We need a bracket that joins a moulded door leaf to the two pivots of its linkage. There are four of this size in each delivery robot, 12,000 a year, and the same part must serve right and left, upright and upside down.

Datum: midway between the pivots, x along their line, y toward the leaf, z toward the middle of the leaf.

At x = ±79 it takes pressed-in plain bushes, 7 mm outside and 4 mm long under an 11 mm flange that rests on z = 0. The leaf offers four screw seats in the plane y = 64, at x = ±28 and z = 18 and 48, for 4.2 mm thread-forming screws driven from the bracket's side.

With the door open, the edge of the fixed door jamb comes to x = 33, y = -10 (mirrored on the other hand). Stay 10 mm clear of it. The leaf weighs about 7 N with its brackets, and guests may pull it with 50 N.

Pivots in one plane and screw seats square to it call for an angle: a flat plate with a flange bent up at y = 64. At 12,000 a year a press tool pays, so it is pierced, blanked and bent from 2.5 mm S355 steel, then zinc plated.

The plate is symmetrical about x = 0, which lets one part serve both hands, upright and upside down.

Round each bush the plate runs 7 mm past the pivot's centre. A straight back edge there, at y = -7, would pass the jamb with only 3 mm to spare. So the back is arched up to y = 32 between the pivots, and the jamb clears it by more than 30 mm. A strip 32 mm deep remains across the middle.

The flange is 76 mm wide and 56 mm high, and spreads a pull over two rows of screws. Its holes are 4.8 mm, which lets the screws find the moulded bosses.

CAD program (FreeCAD, mm):

```python
"""Middle lug."""

import math
import FreeCAD as App
import Part
from FreeCAD import Vector

LUG_SPAN = 158
LUG_T = 2.5
LUG_SCREWS = 56
LUG_DROPS = (18, 48)
LUG_REACH = {"Long lug": 93, "Middle lug": 64, "Short lug": 28}
PIN_D = 5
X = Vector(1, 0, 0)
Y = Vector(0, 1, 0)
Z = Vector(0, 0, 1)
SIDES = (1, -1)


def pairs(points):
    """The points and their mirror images across x = 0."""
    return [(s * p[0], *p[1:]) for p in points for s in SIDES if s > 0 or p[0]]


def whole(half):
    """A symmetric outline from its right half."""
    return [*half, *((-p[0], *p[1:]) for p in reversed(half) if p[0])]


def outline(corners, origin=Vector(0, 0, 0), u=X, v=Y):
    """A face through corners (u, v) or (u, v, radius), in the plane of u and v at origin."""
    spots = [origin + u * c[0] + v * c[1] for c in corners]
    bends = []
    for k, corner in enumerate(corners):
        tip = spots[k]
        if len(corner) < 3:
            bends.append([tip])
            continue
        a = (tip - spots[k - 1]).normalize()
        b = (spots[(k + 1) % len(spots)] - tip).normalize()
        turn = a.getAngle(b)
        radius = corner[2]
        leg = radius * math.tan(turn / 2)
        middle = tip + (b - a).normalize() * (radius / math.cos(turn / 2) - radius)
        bends.append([tip - a * leg, middle, tip + b * leg])
    edges = []
    for before, bend in zip(bends[-1:] + bends, bends):
        if (before[-1] - bend[0]).Length > 1e-5:
            edges.append(Part.LineSegment(before[-1], bend[0]).toShape())
        if len(bend) > 1:
            edges.append(Part.Arc(*bend).toShape())
    return Part.Face(Part.Wire(edges))


def bores(points, way, d, depth):
    """Round holes from the points, that way."""
    return [Part.makeCylinder(d / 2, depth, Vector(*at), way) for at in points]


reach = LUG_REACH["Middle lug"]

end, web, arch = LUG_SPAN / 2, LUG_SCREWS / 2 + 10, min(reach - 18, 32)
plate = outline(whole([(web, reach), (web, reach - 2 * LUG_T - 2, 2), (end + 7, 6, 7), (end + 7, -7, 7), (end - 6, -7, 7), (end - 34, arch, 20)])).extrude(Z * LUG_T)
upright = outline(whole([(web, 0), (web, LUG_DROPS[1] + 8, 4)]), Vector(0, reach - LUG_T, 0), X, Z).extrude(Y * LUG_T)
plate = plate.fuse(upright)

# Turns the sharp outer corner of sheet into a bend of one thickness inside
plate = plate.cut(Part.makeBox(2 * web, 2 * LUG_T, 2 * LUG_T, Vector(-web, reach - 2 * LUG_T, 0)))
corner = outline(
    [(0, 0, 2 * LUG_T), (2 * LUG_T, 0), (2 * LUG_T, LUG_T), (LUG_T, LUG_T, LUG_T), (LUG_T, 2 * LUG_T), (0, 2 * LUG_T)],
    Vector(-web, reach, 0), Y * -1, Z,
).extrude(X * (2 * web))
plate = plate.fuse(corner).removeSplitter()

holes = bores(pairs([(end, 0, 0)]), Z, PIN_D + 2, LUG_T)
holes += bores(pairs([(LUG_SCREWS / 2, reach, drop) for drop in LUG_DROPS]), Y * -1, 4.8, LUG_T)
plate = plate.cut(holes)

result = plate
Part.show(result)
```
